Joins the folding leaf of a sheet metal brake to its pivot and hand lever, at either end.

- Datums: the pivot axis, and the leaf's end face, measured outward.
- Leaf: 5.5 mm thick, welded on, running from 0.3 to 69.8 mm from the axis. Its working face lies in the axis plane.
- Upright: a fixed plate from 1 to 7 mm outward. Its top is 13 mm above the axis; it reaches 12 mm ahead, its corner there rounded to 4 mm, and 73 mm behind.
- End float: 0.7 mm.
- The block must stop on the upright's top when the leaf is 22° past vertical.
- Pivot pin: 11.95 mm, 16 mm long from the leaf's end plane. Its 3 mm groove, centred 11.85 mm outward, takes an M4 x 6 dog-point screw.
- Lever: 12 mm rod on an M10 x 1.5 stud 17 mm long, 8 mm outward, its shoulder 49 mm from the axis.
- Load: 200 N by hand, 285 mm from the axis.
- 6,000 a year.

The block has to pass over the upright and hold the pin outside it. I saw 86.5 mm of 25 x 16 flat and mill a step 7.7 mm deep, which leaves an 8.3 mm cheek outside the plate with 0.7 mm of float.

The step's shoulder is 17 mm from the axis. Beyond 7.4 mm from the middle it slopes by 22°, so it lies flat on the stop: 3.6 kN on 33 mm², 108 MPa. The slopes are symmetric, so one shape fits both ends.

The same 3.6 kN loads the pin's short seat to about 270 MPa at its edge. That rules out S235; S355 holds it and welds well.

The lever's full rod enters a 12.1 mm socket 25 mm deep, with the M10 thread below. The socket wall takes the bending that would overload a bare stud. Threads and the 12 mm pivot hole are cut after welding, so that both ends line up.

CAD program (CadQuery, mm):

```python
"""Hinge block. Pivot on the x axis, socket up, step toward -x.

Outward is +x; the leaf's end face lies at x = -8.
"""

from math import cos, radians, sin, tan
import cadquery as cq

HALF_SPAN = 385             # middle to the inner face of each stand
AXIS_Z = 57                 # pivot axis above the stand's underside
LEAN = 22                   # past upright, where the raised leaf rests on its stops
STAND_H = 70
STAND_T = 6
HALF_LEAF = 384
BLOCK_W, BLOCK_D = 16, 25
BLOCK_TOP, BLOCK_TAIL = 74, 12.5    # from the pivot axis
CROWN_D = 15                # flat on top of the 45 degree cone
SHOULDER = 17               # pivot axis to the end of the step
STOP_Y = (SHOULDER * cos(radians(LEAN)) - (STAND_H - AXIS_Z)) / sin(radians(LEAN))
END_PLAY = 0.7              # at each stand, set by a shim while the block is welded
STEP_W = HALF_SPAN + STAND_T + END_PLAY - HALF_LEAF
SOCKET_D, SOCKET_MOUTH, SOCKET_DEPTH = 12.1, 12.8, 25   # backs the full rod under a hard pull
TAP_DEPTH, CORE_DEPTH = 20, 23      # M10 below the socket
PIVOT_D = 12
GROOVE_X = (STEP_W + BLOCK_W) / 2   # from the pin's inner end: the middle of the block's cheek
SET_D = 4
STUD_D = 10
STUD_PITCH = 1.5
LEVER_Z = BLOCK_TOP - SOCKET_DEPTH


def shoulder_z(y):
    """Height of a block's shoulder, y from its middle."""
    return SHOULDER + max(abs(y) - STOP_Y, 0) * tan(radians(LEAN))


crown = (
    cq.Workplane("XZ")
    .polyline([
        (CROWN_D / 2, BLOCK_TOP),
        (CROWN_D / 2 + BLOCK_D, BLOCK_TOP - BLOCK_D),
        (CROWN_D / 2 + BLOCK_D, BLOCK_TOP),
    ])
    .close()
    .revolve(360, (0, 0, 0), (0, 1, 0))
)
step = (
    cq.Workplane("YZ")
    .workplane(offset=-BLOCK_W / 2)
    .polyline(
        [(y, shoulder_z(y)) for y in (BLOCK_D, STOP_Y, -STOP_Y, -BLOCK_D)]
        + [(-BLOCK_D, -BLOCK_TAIL), (BLOCK_D, -BLOCK_TAIL)]
    )
    .close()
    .extrude(STEP_W)
)
pivot = cq.Workplane("YZ").circle(PIVOT_D / 2).extrude(BLOCK_W, both=True)
set_hole = (
    cq.Workplane("XY")
    .center(GROOVE_X - BLOCK_W / 2, 0)
    .circle(SET_D / 2)
    .extrude(-BLOCK_TAIL)
)

block = (
    cq.Workplane("XY")
    .workplane(offset=-BLOCK_TAIL)
    .rect(BLOCK_W, BLOCK_D)
    .extrude(BLOCK_TAIL + BLOCK_TOP)
    .cut(crown)
    .cut(step)
    .cut(pivot)
    .cut(set_hole)
)
block = (
    block.faces(">Z")
    .workplane(origin=(0, 0, BLOCK_TOP))
    .cskHole(SOCKET_D, SOCKET_MOUTH, 90, SOCKET_DEPTH)
)
block = (
    block.faces(">Z")
    .workplane(offset=LEVER_Z - BLOCK_TOP, origin=(0, 0, BLOCK_TOP))
    .cboreHole(STUD_D - STUD_PITCH, STUD_D, TAP_DEPTH, CORE_DEPTH)
)

result = block
```
